- Covers a walking robot's right hip and the fork below it; carries no load but knocks.
- Datum: roll axis, along y (forward); x outward, z up.
- Roll servo: x = 11.5 to -38.5, y and z = ±16. A yoke holds it from above, arms at y = ±20.5 to 22, and swings through the top as the leg rolls 10 degrees in, 45 out.
- Pitch axis, along x, at z = -42.1, centred on x = -13.5. Fork arms 20.5 to 22 each side of that centre, 23 wide; a 39-wide thigh swings between them.
- Screwed bushes end each axis: 20.2 body, 22.4 flange. Flange undersides: y = -24.7, and at least 24.5 each side of the fork's centre.
- A separate lid closes the front at y = 22.2.
- A flat lead comes down through the top at x = -3, and rubs over the upper outer corner as the leg rolls out.
- Robot's mid-plane: x = -53.
- 30 a year.

Thirty a year and no load point to printed ABS. The cover is a box with an open front and two cheeks hanging below. It slides on from behind, and it prints standing on that open front, with supports under the cheeks, which start 3.2 mm above the bed, under the upper outer corner, which is cut back for the yoke's arm and starts 2.2 mm above it, and inside under the back and its block.

The side walls are 1.5 mm and the back 2 mm. Holes of 20.7 mm pass the bushes' bodies, and the 22.4 mm flanges then keep the cover on without screws of its own. Round its hole the back's face is at y = -24.6, 0.1 mm under the flange.

The cheeks stand 20.7 mm from the fork's centre, 1.2 mm clear of the thigh. They are 3.8 mm thick, with a recess over the fork's arms that leaves 2.3 mm.

The top is open where the yoke swings. The upper outer corner has a 14 mm radius, to give the lead room and a smooth bend. Where the lead turns down into the open top, at x = -2, a square end of the 1.5 mm wall would chafe it, so both corners of that end are rounded to 0.7 mm. The inner end is at x = -40.4, 12.6 mm short of the mid-plane. A block inside stops 0.2 mm from the servo's rear face and steadies the back.

CAD program (build123d, mm):

```python
"""Right hip cover."""

import functools
import math
from build123d import *

SHEET = 1.52  # 5052-H32
WALL = 1.5  # printed shells
PLAY = 0.3  # round a printed or laser-cut seat
PANEL, BEVEL = 1.6, 3.2  # height and flank of the raised panels
SERVO_HALF = 16.0
SERVO_TAIL = 38.5
HORN_FACE = 20.5
HORN_SEAT = 19.3
IDLER_SEAT = 19.5
STATIONS = (6.5, 14.5, 22.5, 30.5)  # flange holes, from the axis
YOKE_R, YOKE_REACH = 11.5, 23.0
COVER_LIP, COVER_IN, COVER_OUT = 20.7, 22.2, 24.5  # shells round a yoke
COVER_R = 19.0
HUB_HOLE = 20.7
HUB_FLOAT = IDLER_SEAT - HORN_SEAT
IDLER_COVER = COVER_OUT + HUB_FLOAT - 0.1  # a shell under a bush that sits on the idler
SADDLE_IN, SADDLE_AT = 17.6, 13.5
HIP_DROP = SADDLE_IN + SHEET + YOKE_REACH
HIP_NOSE, HIP_INNER, HIP_TOP, HIP_BOTTOM = 15.5, 40.4, 19.5, 18.5
CUT = Mode.SUBTRACT
X, Y, Z = Vector(1, 0, 0), Vector(0, 1, 0), Vector(0, 0, 1)


def traced(arcs):
    """The face inside a ring of arcs (start, middle, end) and the lines between them."""
    with BuildSketch() as sketch:
        with BuildLine():
            for (start, middle, end), (following, _, _) in zip(arcs, arcs[1:] + arcs[:1]):
                if (end - start).length > 1e-6:
                    ThreePointArc(start, middle, end)
                if (following - end).length > 1e-6:
                    Line(end, following)
        make_face()
    return sketch.sketch


def rounded(*corners):
    """A polygon of corners (u, v) or (u, v, radius)."""
    points, arcs = [Vector(*c[:2]) for c in corners], []
    for k, (point, corner) in enumerate(zip(points, corners)):
        radius = corner[2] if len(corner) > 2 else 0
        back, on = (points[k - 1] - point).normalized(), (points[(k + 1) % len(points)] - point).normalized()
        half = math.acos(back.dot(on)) / 2
        run = radius / math.tan(half)
        arcs.append((point + back * run, point + (back + on).normalized() * (radius / math.sin(half) - radius), point + on * run))
    return traced(arcs)


def belt(*circles, inset=0.0):
    """The outline of a belt led anticlockwise round circles (u, v, radius); a negative radius is a hollow."""
    circles = [(Vector(u, v), r - inset) for u, v, r in circles]
    leaves = [math.atan2((b - a).Y, (b - a).X) - math.acos((ra - rb) / (b - a).length) for (a, ra), (b, rb) in zip(circles, circles[1:] + circles[:1])]
    arcs = []
    for k, (centre, radius) in enumerate(circles):
        sweep = (leaves[k] - leaves[k - 1]) % math.copysign(math.tau, radius)
        arcs.append(tuple(centre + Vector(math.cos(leaves[k - 1] + f * sweep), math.sin(leaves[k - 1] + f * sweep)) * radius for f in (0, 0.5, 1)))
    return traced(arcs)


def rect(u0, u1, v0, v1, radius=0.0):
    return rounded((u0, v0, radius), (u1, v0, radius), (u1, v1, radius), (u0, v1, radius))


def discs(points, d):
    with BuildSketch() as sketch:
        with Locations(*points):
            Circle(d / 2)
    return sketch.sketch


def disc(d, u=0.0, v=0.0):
    return discs([(u, v)], d)


def across(axis, at):
    return {"x": Plane.YZ.offset(at), "y": Plane.XZ.offset(-at), "z": Plane.XY.offset(at)}[axis]


def prism(sketch, axis, start, end, mode=Mode.ADD, edge=0.0, ends=(0, 1)):
    """Extrudes a sketch along an axis; edge rounds the start (0) and the end (1)."""
    way = {"x": X, "y": Y, "z": Z}[axis] * math.copysign(1, end - start)
    solid = extrude(across(axis, start) * sketch, abs(end - start), dir=way, mode=Mode.PRIVATE)
    if edge:
        faces = solid.faces().filter_by(Axis((0, 0, 0), way)).group_by(Axis((0, 0, 0), way))
        solid = solid.solid().fillet(edge, [e for k in ends for face in faces[-k] for e in face.edges()])
    if mode != Mode.PRIVATE:
        add(solid, mode=mode)
    return solid


def panel(sketch, plane, way=1, height=PANEL, bevel=BEVEL, mode=Mode.ADD):
    """A raised panel with sloping flanks, on the side of the plane that way points to."""
    face = (plane * sketch).face()
    face = face if face.normal_at().dot(plane.z_dir) * way > 0 else -face
    return extrude(face, height, taper=math.degrees(math.atan2(bevel, height)), mode=mode)


def hip_outline(inset=0.0):
    """The upper corner of its nose is well rounded: as the leg rolls out, the leg's loom lies between it and the hip yoke."""
    return belt((13 - HIP_NOSE, 13 - HIP_BOTTOM, 13), (HIP_INNER - 3, 3 - HIP_BOTTOM, 3), (HIP_INNER - 3, HIP_TOP - 4.7, 3), (14 - HIP_NOSE, HIP_TOP - 14, 14), inset=inset)


def hip_panel(plane, way):
    """The D beside the roll cap."""
    panel(belt((12.5, -12, 2.5), (27, -6.5, 8), (27, 7.5, 8), (8.5, 14.5, 2.5), (0, 0, -14)), plane, way, bevel=2.4)


@functools.cache
def make_left_hip_cover():
    """Slides on from behind; +x points to the other leg. Its top is open for the hip yoke's swing."""
    back = -IDLER_COVER
    with BuildPart() as cover:
        prism(hip_outline(), "y", back, COVER_IN, edge=2, ends=(0,))
        for s in (-1, 1):
            cheek = rounded((-COVER_R, -12), (-COVER_R, -HIP_DROP - COVER_R, COVER_R), (COVER_R, -HIP_DROP - COVER_R, COVER_R), (COVER_R, -12))
            prism(cheek, "x", SADDLE_AT + s * COVER_LIP, SADDLE_AT + s * COVER_OUT, edge=1.5, ends=(1,))
        prism(hip_outline(WALL) + rect(2, HIP_INNER - WALL, 0, HIP_TOP + 1) + rect(2, HIP_INNER + 1, HIP_TOP - 4.5, HIP_TOP + 1) + rect(SADDLE_AT - COVER_LIP,
                        SADDLE_AT + COVER_LIP, -HIP_BOTTOM - 1, 0), "y", back + 2, COVER_IN, CUT)
        prism(rounded((-YOKE_R - PLAY, -15), (-YOKE_R - PLAY, -HIP_DROP - YOKE_R - PLAY, YOKE_R), (30, -HIP_DROP - YOKE_R - PLAY), (30, -15)), "x",
              SADDLE_AT - COVER_IN, SADDLE_AT + COVER_IN, CUT)
        for s in (-1, 1):
            prism(rounded((0, 0), (10, 0), (10, HIP_TOP + 1), (-HIP_NOSE, HIP_TOP + 1), (-HIP_NOSE, 12)), "y", s * (HORN_FACE - 0.5), s * (IDLER_COVER - 2), CUT)
        fillet(cover.edges().filter_by(Axis.Y).filter_by_position(Axis.X, 1.9, 2.1), 0.7)  # the top wall's end, over which the leg's lead turns down
        prism(rect(STATIONS[3] + 1, SERVO_TAIL - 1, -7, 4, 1), "y", back + 1, -SERVO_HALF - 0.2)  # bears on the servo's tail
        hip_panel(across("y", back), 1)
        prism(disc(HUB_HOLE), "y", back, -COVER_IN, CUT)
        prism(disc(HUB_HOLE, 0, -HIP_DROP), "x", SADDLE_AT - COVER_OUT, SADDLE_AT + COVER_OUT, CUT)
    return cover.part


part = make_left_hip_cover()

with BuildPart() as other:
    add(part)
    mirror(about=Plane.YZ, mode=Mode.REPLACE)

result = other.part
```
